This piece carries a 200 W servo motor on its machine and holds the front shaft bearing; we need 20,000 a year. Distances run rearward from the mounting face. The machine has a 50 mm hole for an h7 pilot 3 mm high and four M5 on a 70 mm circle, within a 60 mm square. A 12 x 28 x 8 bearing starts at 3.9, held by a 1.2 mm circlip in a 29.4 x 1.3 groove, and a 28 x 5 lip seal starts at -3. A tube with a 55 H6 bore butts at 9.5 and is sealed by a 1 mm O-ring. M3 socket screws pass at (26.5, 16.2) and each quarter turn, and their heads must stay below the face. Coil ends fill a ring from 7.6 on, 33.2 mm across inside and 50.6 mm outside, which widens to 51.2 mm at 15; the rotor starts at 14.1. The bearing brings 315 N across the shaft, in oil mist.

The bearing load must reach four M5 screws through a piece that also makes room for coil ends. I die-cast it in A380 and turn the pilot, spigot, bore and mating faces.

Seal, circlip and bearing are all 28 mm across, so they share one bore, which ends at a 24 mm shoulder 1.5 mm thick. The hub round it is 31.8 mm at its end, a wall of 1.9 mm, and stops 0.7 mm short of the rotor. The ring-shaped room starts at 1 mm, which leaves 4 mm of floor under the pilot. Four ribs, 2 mm thick at their edge, tie hub to rim and stop at 6.5, clear of the coils by 1.1 mm.

The flange is 5.5 mm thick. Behind it the neck's corners are fluted at 5.25 mm radius round the M5 holes, so an 8.5 mm screw head has 1 mm to spare. Notches 4 mm deep sink the 3 mm M3 heads by 1 mm. The spigot is 54.97 mm and carries the O-ring groove.

The model, in CadQuery:

```python
"""Front bracket."""

import math
import cadquery as cq

FLANGE, FLANGE_T, FLANGE_R = 60, 5.5, 5
PILOT_D = 49.99
PILOT_H = 3
MOUNT_PCD, MOUNT_HOLE = 70, 5.5
MOUNT_XY = MOUNT_PCD / 2 * math.cos(math.radians(45))
TIE_X, TIE_Y = 26.5, 16.2  # the first tie screw; the others follow as a pinwheel
TIES = [(TIE_X, TIE_Y), (-TIE_Y, TIE_X), (-TIE_X, -TIE_Y), (TIE_Y, -TIE_X)]
NOTCH_R, NOTCH_DEPTH, NOTCH_BLEND = 3.4, 4, 1
M3_CLEAR = 3.4
LEAD_IN = 0.4
CAST_DRAFT = 2
CORE_DRAFT = 3.5
FRAME_Z = 9.5
NECK_OUTLINE = (30, 19.5)
JOINT_OUTLINE = (29.7, 19.2)
PANEL_R = 1.2
FRONT_SEAT_D = 55
SPIGOT_PLAY = 0.03
SPIGOT_L = 3.2
GROOVE_W = 1.3
GROOVE_DEPTH = 0.8
GROOVE_START = 0.7
FRONT_ROOM_D, FRONT_ROOM_Z, FRONT_HUB_D, FRONT_HUB_Z, FRONT_RIB_T, FRONT_RIB_Z = 51.8, 1, 31.8, 13.4, 2, 6.5
FRONT_BEARING = (12, 28, 8)
FRONT_BEARING_Z = 3.9
FRONT_SEAT_PRESS = 0.01
FRONT_SHOULDER_D = 24
BORE_CLIP = (1.2, 29.4, 1.3, 4.8, 2.9, 2, 5.4)


def tan(degrees):
    return math.tan(math.radians(degrees))


def half_section(*corners):
    """What is revolved about z, from its corners as (diameter, z)."""
    return cq.Workplane("XZ").polyline([(d / 2, z) for d, z in corners]).close()


def body_outline(half, panel, z=0):
    """A square whose corners are fluted round the mounting screws."""
    corners = [(half, -panel), (half, panel), (panel, panel), (panel, half),
               (-panel, half), (-panel, panel), (-half, panel), (-half, -panel),
               (-panel, -panel), (-panel, -half), (panel, -half), (panel, -panel)]
    return (
        cq.Sketch()
        .polygon(corners + corners[:1])
        .vertices("not(<X or >X or <Y or >Y)")
        .fillet(MOUNT_XY - panel)
        .reset()
        .vertices("<X or >X or <Y or >Y")
        .fillet(PANEL_R)
        .reset()
        .moved(cq.Location(cq.Vector(0, 0, z)))
    )


def spigot_section(seat_d, room_d, z, way):
    """A bracket's spigot with its O-ring groove; it runs from the joint face at z toward way."""
    d, groove = seat_d - SPIGOT_PLAY, seat_d - 2 * GROOVE_DEPTH
    steps = [(room_d - 2, 0), (d, 0), (d, GROOVE_START), (groove, GROOVE_START), (groove, GROOVE_START + GROOVE_W), (d, GROOVE_START + GROOVE_W),
             (d, SPIGOT_L - LEAD_IN), (d - 2 * LEAD_IN, SPIGOT_L), (room_d - 2, SPIGOT_L)]
    return half_section(*[(across, z + way * along) for across, along in steps])


def flange_outline(z):
    lean = (FLANGE_T - z) * tan(CAST_DRAFT)
    return (
        cq.Sketch()
        .rect(FLANGE - 2 * lean, FLANGE - 2 * lean)
        .vertices()
        .fillet(FLANGE_R - lean)
        .reset()
        .moved(cq.Location(cq.Vector(0, 0, z)))
    )


def notch_outline(z):
    """Each blends into the flange's edge."""
    lean = (NOTCH_DEPTH - z) * tan(CORE_DRAFT)
    r, blend, edge = NOTCH_R + lean, NOTCH_BLEND - lean, FLANGE / 2 - lean
    side, end = NOTCH_R + 2 * NOTCH_BLEND + lean, FLANGE / 2 + 3 * NOTCH_R + lean
    return (
        cq.Workplane("XY", origin=(0, TIE_Y, z))
        .moveTo(end, -side)
        .lineTo(end, side)
        .lineTo(edge, side)
        .lineTo(edge, r + blend)
        .tangentArcPoint((edge - blend, r), relative=False)
        .lineTo(TIE_X, r)
        .threePointArc((TIE_X - r, 0), (TIE_X, -r))
        .lineTo(edge - blend, -r)
        .tangentArcPoint((edge, -r - blend), relative=False)
        .lineTo(edge, -side)
        .close()
        .val()
    )


def front_room():
    """The cored room for the coil ends, between hub and rim, less four ribs."""
    mouth = FRAME_Z + SPIGOT_L + 2
    room = (
        half_section((FRONT_HUB_D + 2 * (FRONT_HUB_Z - FRONT_ROOM_Z) * tan(CORE_DRAFT), FRONT_ROOM_Z),
                     (FRONT_ROOM_D - 2 * (FRAME_Z + SPIGOT_L - FRONT_ROOM_Z) * tan(CORE_DRAFT), FRONT_ROOM_Z),
                     (FRONT_ROOM_D + 4 * tan(CORE_DRAFT), mouth), (FRONT_HUB_D - 2 * (mouth - FRONT_HUB_Z) * tan(CORE_DRAFT), mouth))
        .revolve()
        .faces("<Z")
        .edges()
        .fillet(1)
    )
    rib = (
        cq.Workplane("XY")
        .rect(FLANGE, FRONT_RIB_T + 2 * FRONT_RIB_Z * tan(CORE_DRAFT + 1))
        .extrude(FRONT_RIB_Z, taper=CORE_DRAFT + 1)
    )
    for turn in (45, 135):
        room = room.cut(rib.rotate((0, 0, 0), (0, 0, 1), turn))
    return room


bore, seat_z = FRONT_BEARING[1] - FRONT_SEAT_PRESS, FRONT_BEARING_Z + FRONT_BEARING[2]
_, groove, groove_w = BORE_CLIP[:3]

flange = cq.Workplane("XY").placeSketch(flange_outline(0), flange_outline(FLANGE_T)).loft(ruled=True)
neck = (
    cq.Workplane("XY")
    .placeSketch(body_outline(*NECK_OUTLINE, FLANGE_T), body_outline(*JOINT_OUTLINE, FRAME_Z))
    .loft(ruled=True)
)
pilot = half_section((0, 0), (PILOT_D, 0), (PILOT_D, LEAD_IN - PILOT_H), (PILOT_D - 2 * LEAD_IN, -PILOT_H), (0, -PILOT_H)).revolve()
spigot = spigot_section(FRONT_SEAT_D, FRONT_ROOM_D, FRAME_Z, 1).revolve()
hub = cq.Workplane("XY", origin=(0, 0, FRAME_Z)).circle(FRONT_HUB_D / 2 + 1).extrude(FRONT_HUB_Z - FRAME_Z)
bracket = flange.union(neck).union(pilot).union(spigot).union(hub).cut(front_room())

# One bore for lip seal, circlip and bearing
bracket = bracket.cut(
    half_section((0, -PILOT_H), (bore + 2 * LEAD_IN, -PILOT_H), (bore, LEAD_IN - PILOT_H), (bore, FRONT_BEARING_Z - groove_w),
                 (groove, FRONT_BEARING_Z - groove_w), (groove, FRONT_BEARING_Z), (bore, FRONT_BEARING_Z), (bore, seat_z),
                 (FRONT_SHOULDER_D, seat_z), (FRONT_SHOULDER_D, FRONT_HUB_Z), (0, FRONT_HUB_Z))
    .revolve()
)

notch = cq.Workplane(obj=cq.Solid.makeLoft([notch_outline(0), notch_outline(NOTCH_DEPTH)], True))
for turn in (0, 90, 180, 270):
    bracket = bracket.cut(notch.rotate((0, 0, 0), (0, 0, 1), turn))

result = (
    bracket
    .copyWorkplane(cq.Workplane("XY", origin=(0, 0, FRONT_HUB_Z)))
    .pushPoints(TIES)
    .hole(M3_CLEAR)
    .polarArray(MOUNT_PCD / 2, 45, 360, 4)
    .hole(MOUNT_HOLE)
)
```
